- Folding arm that carries one rotor of a 249 g drone.
- Datum: hinge axis; u along the arm, v toward the side that is outside when folded, z up from the arm's underside.
- Motor: axis u 86, v 8; base at z 6.2; three M1.6 screws on an 11 mm circle; 18.6 mm bell.
- Hinge cartridge: 3 mm pin, with a 7 mm shim bearing down at z 7.3; 5.8 mm journal at z -5.3 to -4; 5.4 mm spring, 33 to 50 N; 5.6 mm cam with four 1.2 mm keys to radius 3.4, which slides but may not turn in the arm.
- Body: 9.2 mm well below the hinge; lug above it at z 8.5; deck at z 9.25 out to u 19. Open stop at v 8.6; folds 123 degrees.
- A 1 mm cover closes the underside and carries a leg at (90.6, 8), with screws at (31, 4.2), (86.6, 2.5) and (86.6, 13.5).
- Six thin leads pass the hinge into the body.
- Thrust 1.3 N; sun; 50,000 a year.

The arm must carry thrust, hide six leads and weigh very little. I mould it in ASA as a channel open below, with 0.95 mm walls, so the leads are laid in rather than threaded. Thrust bends it most at the hinge, with 1.3 N x 86 mm = 112 N mm.

Near the hinge the root is closed, with a 1.6 mm roof, because a window in its inner side lets the leads out round the barrel. Its top stays at 9 mm to pass under the deck, then steps up to as much as 12.2 mm for a deeper beam.

The 8.9 mm barrel has a 5.9 mm bore for journal, cam and spring, and a narrow hole above for the pin. Those two bearings, 11 mm apart, limit how far the arm can rock. Four keyways hold the cam. The shim lies in a recess, which keeps the knuckle under the lug. The motor stands in a shallow cup with a 1.1 mm floor.

The part in build123d (millimetres):

```python
"""Front right arm."""

import math
from functools import cache
from build123d import *

WALL = 1.1
SKIN = 0.95  # the wall of the channel
DRAFT = 0.6
LEAN = math.tan(math.radians(DRAFT))
CORNER_R, TIGHT_R, ROOT_R = 0.6, 0.5, 0.3  # inside corners: between walls, where room is short, and at the roots of ribs and bosses
LEAD_IN = 0.3
PILOT = 0.78  # pilot hole over diameter, for thread-forming screws
SIDES = (1, -1)
MOTOR_U, MOTOR_V = 86, 8  # the rotor axis along and across its beam
BEAM_IN, BEAM_OUT = -2, 8.6
BEAM_HIGH, RIM_Z, LID_T = 12.2, 9.6, 1.0
FRONT_STEP = (25, 9, 10.6)
KNUCKLE_R, KNUCKLE_H, BARREL_D, BORE_D = 5.2, 8, 8.9, 5.9
WINDOW_U, ROOT_END, ROOT_T, SEAT_T = 11, 17, 1.6, 1.2  # the closed root: its window, its end, its roof, and the seat of the spring
CUP_R, CUP_FLOOR = 9.3, 6.2
LID_SCREWS = [(31, 4.2), *((MOTOR_U + 0.6, MOTOR_V + s * 5.5) for s in SIDES)]  # one in the beam, two beside the leg
FRONT_SEAT = -6.6
BARREL_FOOT = 1.5
KEYS, KEY_TURN, KEY_W, KEY_R, KEY_WAY = 4, 45, 1.2, 3.4, 6
GATE_ROOM_W = 1.6
SHIM_Z = 13.9
SHIM_D = 7
PIN_D = 3
BASE_CIRCLE = 11


def polar(r, degrees):
    return r * math.cos(math.radians(degrees)), r * math.sin(math.radians(degrees))


def oblong(x0, x1, y0, y1, r=0):
    return [(x0, y0, r), (x1, y0, r), (x1, y1, r), (x0, y1, r)]


def outline(corners, height, inset=0):
    """Lines and arcs through anticlockwise corners (x, y, radius), moved inward by inset. height: a z, or a function of x and y."""
    lift = lambda p: Vector(p.X, p.Y, height(p.X, p.Y) if callable(height) else height)
    spots, turns, edges = [Vector(c[0], c[1]) for c in corners], [], []
    for k, corner in enumerate(corners):
        a, b = (spots[k] - spots[k - 1]).normalized(), (spots[(k + 1) % len(spots)] - spots[k]).normalized()
        turn = math.atan2(a.cross(b).Z, a.dot(b))
        inward = Vector(-a.Y - b.Y, a.X + b.X).normalized()
        p = spots[k] + inward * (inset / math.cos(turn / 2))
        r = max(corner[2] - inset * math.copysign(1, turn), 0.2) if len(corner) > 2 and corner[2] else 0
        run = r * abs(math.tan(turn / 2))
        turns.append((p - a * run, p + inward * math.copysign(r / math.cos(turn / 2) - r, turn), p + b * run, r))
    for k, (start, middle, end, r) in enumerate(turns):
        edges.append(Edge.make_line(lift(turns[k - 1][2]), lift(start)))
        if r:
            edges.append(Edge.make_three_point_arc(lift(start), lift(middle), lift(end)))
    return Wire(edges)


def stack(corners, *levels):
    """A solid through one outline at several (height, inset)."""
    return Solid.make_loft([outline(corners, *level) for level in levels], ruled=True)


def drafted(corners, root, tip, inset=0):
    """An outline at z = root that narrows by the draft toward z = tip."""
    return stack(corners, (root, inset), (tip, inset + abs(tip - root) * LEAN))


def prism(corners, z0, z1):
    return Solid.extrude(Face(outline(corners, z0)), (0, 0, z1 - z0))


def rib(x0, x1, y0, y1, root, tip, r=0):
    return drafted(oblong(*sorted((x0, x1)), *sorted((y0, y1)), r), root, tip)


def slab(x0, x1, y0, y1, z0, z1, r=0):
    return prism(oblong(*sorted((x0, x1)), *sorted((y0, y1)), r), z0, z1)


def peg(x, y, d, root, tip):
    """A boss or cored hole of diameter d at z = root, with draft toward z = tip."""
    return Solid.make_cone(d / 2, d / 2 - abs(tip - root) * LEAN, abs(tip - root), Plane((x, y, root), z_dir=(0, 0, tip - root)))


def rooted(x, y, d, root, tip, r=ROOT_R):
    """A drafted boss with a cove round its root, where it stands on a wall at z = root."""
    high, foot = abs(tip - root), d / 2 + r + 0.02
    half = outline([(0, -0.4), (foot, -0.4), (foot, 0), (d / 2, 0, r), (d / 2 - high * LEAN, high), (0, high)], 0)
    return Plane((x, y, root), z_dir=(0, 0, tip - root)).location * Solid.revolve(Plane.XZ.location * Face(half), 360, Axis.Z)


def well(x, y, d, mouth, floor, r=CORNER_R):
    """A cored hole that is rounded into its floor."""
    return rounded(peg(x, y, d, mouth, floor), lambda p: near(p.Z, floor), r)


def rod(x, y, d, z0, z1):
    return Solid.make_cylinder(d / 2, z1 - z0, Plane((x, y, z0)))


def lead_in(x, y, d, z, way, size=LEAD_IN):
    """The chamfer at the mouth of a hole that runs from z along way."""
    return Solid.make_cone(d / 2 + size, d / 2 - 0.1, size + 0.1, Plane((x, y, z), z_dir=(0, 0, way)))


def creases(piece, where):
    """The sharp edges of a piece whose middle suits where, each with the normals of its two faces."""
    sides = {}
    for face in piece.faces():
        for edge in face.edges():
            if where(edge @ 0.5):
                sides.setdefault(edge, []).append(face.normal_at(edge @ 0.5))
    return {edge: normals for edge, normals in sides.items() if len(normals) == 2 and normals[0].get_angle(normals[1]) > 15}


def inside_corners(piece, where):
    solid = piece.solids()[0]
    return [edge for edge, (a, b) in creases(solid, where).items() if solid.is_inside(edge @ 0.5 + (a - b).normalized() * 0.02)]


def rounded(room, where, r=CORNER_R):
    """A hollow with its edges rounded, so that the walls round it meet in coves."""
    return room.solid().fillet(r, list(creases(room, where)))


def near(a, b, within=0.01):
    return abs(a - b) < within


def beside(spots, r):
    """Picks what lies within r of the spots (x, y)."""
    return lambda p: any(math.dist((p.X, p.Y), spot) < r for spot in spots)


BEAM_PLAN = [(2, -4.7), (7, BEAM_IN, 7), (81, BEAM_IN, 20), (MOTOR_U, MOTOR_V - CUP_R + 0.15), (MOTOR_U + 2, MOTOR_V), (MOTOR_U - 5.4, MOTOR_V + 7.4), (MOTOR_U - 13.6, BEAM_OUT, 16),
             (3.4, BEAM_OUT, 6), (-3.1, 4), (-2, -2)]
CHANNEL_PLAN = [(WINDOW_U - 1.4, BEAM_IN + 1.2), (24, BEAM_IN), *BEAM_PLAN[2:7], (24, BEAM_OUT), (WINDOW_U - 1.4, BEAM_OUT - 0.55)]  # the walls thicken toward the root
TIP_PLAN = oblong(MOTOR_U + 7, MOTOR_U + CUP_R + 0.6, MOTOR_V - 3, MOTOR_V + 3, 1.2)
MOTOR_SCREWS = [(MOTOR_U + u, MOTOR_V + v) for u, v in (polar(BASE_CIRCLE / 2, 120 * k) for k in range(3))]
ROOT_CORE = (2.4, 5.2, 2)  # u, v and diameter
LID_BOSS = 2.7  # where the bosses of an arm and its cover meet


def under_beam_top(step, wall=0.0):
    """All under a beam's top, which slopes outward, steps down at the root and dips into the cup."""
    u, root, outer = step
    root, u = root - wall, u + 0.7 * wall

    def profile(v):
        high = lambda inner, out: inner + (out - inner) * (v - BEAM_IN) / (BEAM_OUT - BEAM_IN) - wall
        p = [Vector(x, v, z) for x, z in ((-9, root), (u - 5.5, root), (u + 1, high(BEAM_HIGH, outer)), (68, high(BEAM_HIGH - 0.2, RIM_Z + 0.3)), (76.4, RIM_Z - 0.1 - wall), (99, RIM_Z - 0.1 - wall), (99, -5), (-9, -5))]
        ease = lambda a, b: Edge.make_bezier(a, Vector((a.X + b.X) / 2, v, a.Z), Vector((a.X + b.X) / 2, v, b.Z), b)
        return Wire([(ease if k in (1, 3) else Edge.make_line)(p[k], p[(k + 1) % 8]) for k in range(8)])

    return Solid.make_loft([profile(-6), profile(19)], ruled=True)


def channel(step, wall):
    """The hollow of the beam, a wall away from its skin, from the floor of the cup and from the pocket in the root."""
    apex = step[0] - 6 + 2 * wall
    pocket = drafted([(-8, -8), (apex, -8), (apex, BEAM_IN + WALL), (4.4 + wall, BEAM_OUT), (-8, BEAM_OUT)], 14, KNUCKLE_H - wall * ROOT_T / WALL)
    cup = peg(MOTOR_U, MOTOR_V, 2 * (CUP_R - WALL + wall) - 0.3, 14, CUP_FLOOR - wall)
    skin = wall * SKIN / WALL
    room = (drafted(CHANNEL_PLAN, 0, 14, skin) & under_beam_top(step, skin)).solid()
    if wall == WALL:  # the channel itself has coves under its roof
        room = room.fillet(TIGHT_R, [e for e in room.edges() if e.bounding_box().min.Z > 5 and abs(e.tangent_at(0.5).X) > 0.3 and WINDOW_U - 0.1 < e.center().X < MOTOR_U - 4])
    return room - pocket - cup


def lead_window():
    """The leads leave the beam here, and wrap round the barrel."""
    r, wall, roof = BARREL_D / 2, BEAM_OUT - ROOT_T, KNUCKLE_H - ROOT_T
    window = prism([(-8, -40), (WINDOW_U, -40), (WINDOW_U, wall), (r + 0.1, wall, 1), (r, 0), (-r, 0), (-r - 0.1, 9), (-8, 9)], LID_T, roof)
    return rounded(window - rod(0, 0, BARREL_D, 0, KNUCKLE_H), lambda p: not near(p.Z, (LID_T + roof) / 2) and -5 < p.X < WINDOW_U - 0.1 and -1 < p.Y < 8.9, TIGHT_R)


def keyways(seat):
    """For the sliding cam's keys, and on either side for its gate."""
    foot = seat + BARREL_FOOT
    way = lambda half: rib(1, KEY_R + 1, -half, half, foot, foot + KEY_WAY) & peg(0, 0, 2 * KEY_R + 0.24, foot, foot + KEY_WAY)
    return [*(way(KEY_W / 2 + 0.12).rotate(Axis.Z, KEY_TURN + 360 / KEYS * k) for k in range(KEYS)), *(way(GATE_ROOM_W / 2).rotate(Axis.Z, 90 * s) for s in SIDES)]


def cup_passage():
    return rib(MOTOR_U - 12, MOTOR_U - 5.2, 2.8, 7.3, 0, RIM_Z - WALL - 0.3)


@cache
def arm_shape(step, seat):
    """A closed root round the hinge, then a channel, open below, to the motor cup."""
    foot, top = seat + BARREL_FOOT, seat + SHIM_Z
    with BuildPart() as arm:
        add(drafted(BEAM_PLAN, LID_T, 14) & under_beam_top(step))
        long_edges = [e for e in arm.edges() if e.bounding_box().min.Z > KNUCKLE_H and abs(e.tangent_at(0.5).X) > 0.3 and 3 < e.center().X < MOTOR_U - 9]
        fillet(long_edges, 0.6)
        add([peg(0, 0, 2 * KNUCKLE_R, LID_T, KNUCKLE_H), peg(MOTOR_U, MOTOR_V, 2 * CUP_R, LID_T, RIM_Z), drafted(TIP_PLAN, LID_T, 5.4)])
        add([prism(BEAM_PLAN, 0, LID_T) & slab(-9, ROOT_END, -9, 9, 0, LID_T), rod(0, 0, 2 * KNUCKLE_R, 0, LID_T)])
        # The pocket in the root, which runs out over the knuckle
        add(prism([(-8, -8), (5, -8), (5, BEAM_IN + WALL), (step[0] - 6, BEAM_IN + WALL), (5.4, 6.4), (-8, 6.4)], KNUCKLE_H, 14), mode=Mode.SUBTRACT)
        add([channel(step, WALL), *(well(MOTOR_U, MOTOR_V, 2 * (CUP_R - WALL), *ends, TIGHT_R) for ends in ((0, CUP_FLOOR - WALL), (RIM_Z + 1, CUP_FLOOR)))], mode=Mode.SUBTRACT)
        add([lead_window(), cup_passage()], mode=Mode.SUBTRACT)
        # The barrel goes on below the knuckle, and in a rear arm above it; in a front arm the shim lies in a recess
        add(rooted(0, 0, BARREL_D, 0, foot, TIGHT_R))
        if top > KNUCKLE_H:
            add(rooted(0, 0, BARREL_D, KNUCKLE_H, top, TIGHT_R))
        else:
            add(rod(0, 0, SHIM_D + 0.3, top, KNUCKLE_H), mode=Mode.SUBTRACT)
        # Screw bosses; the barrel's two journals and its keyways; a cored hole in the thick of the root
        add([peg(*LID_SCREWS[0], 3.3, 10.6, LID_BOSS), *(rooted(u, v, 3.3, CUP_FLOOR - WALL, LID_BOSS) for u, v in LID_SCREWS[1:])])
        fillet(inside_corners(arm, beside(LID_SCREWS[:1], 1.7)), ROOT_R)
        holes = [peg(0, 0, BORE_D, foot, top - SEAT_T), lead_in(0, 0, BORE_D, foot, 1), rod(0, 0, PIN_D + 0.1, foot, top), lead_in(0, 0, PIN_D + 0.1, top, -1), *keyways(seat), peg(*ROOT_CORE, 0, KNUCKLE_H - ROOT_T)]
        holes += [peg(u, v, 1.4 * PILOT + 0.03, LID_BOSS, 7) for u, v in LID_SCREWS] + [rod(u, v, 1.8, 4, 7) for u, v in MOTOR_SCREWS] + [rod(MOTOR_U, MOTOR_V, 4, 4, 7)]
        add(holes, mode=Mode.SUBTRACT)
    return arm.part


result = arm_shape(FRONT_STEP, FRONT_SEAT)
```
